- Keeps a lithium polymer pack from rattling in a robot's link, and gives it room to swell.
- Pack: 62 x 42 x 32 mm, 175 g, with 2 mm radii on its long edges. One pad lies on each 62 x 42 mm face.
- Measured from that face, the shell's ribs stand 2.7 mm away. They touch only the last few millimetres at each end of the pack.
- Shock: 5 g, so about 9 N.
- The pad must stay on the pack while it is laid into the open shell.
- Required: 60 a year, for dry indoor use.

The gap is 2.7 mm and the pack must stay tight in it, so the pad starts thicker: 4 mm of soft foam, squeezed by a third. The foam can give further if the pack swells.

Self-adhesive sheet holds the pad in place during assembly. It is cut by laser, which needs no die for 60 pieces.

The outline is 61 x 38 mm. The length reaches under the ribs at both ends, where the squeeze happens. The width is the flat part of the face, 42 mm less two 2 mm radii, so no edge peels off a curve. Corners of 3 mm radius resist lifting.

CAD program (CadQuery, mm):

```python
"""Battery pad."""

import cadquery as cq

BATTERY_L = 62
BATTERY_W = 42
PAD_L, PAD_W, PAD_CORNER = BATTERY_L - 1, BATTERY_W - 4, 3
PAD_T = 4

result = (
    cq.Workplane("XY")
    .rect(PAD_L, PAD_W)
    .extrude(PAD_T)
    .edges("|Z")
    .fillet(PAD_CORNER)
)
```
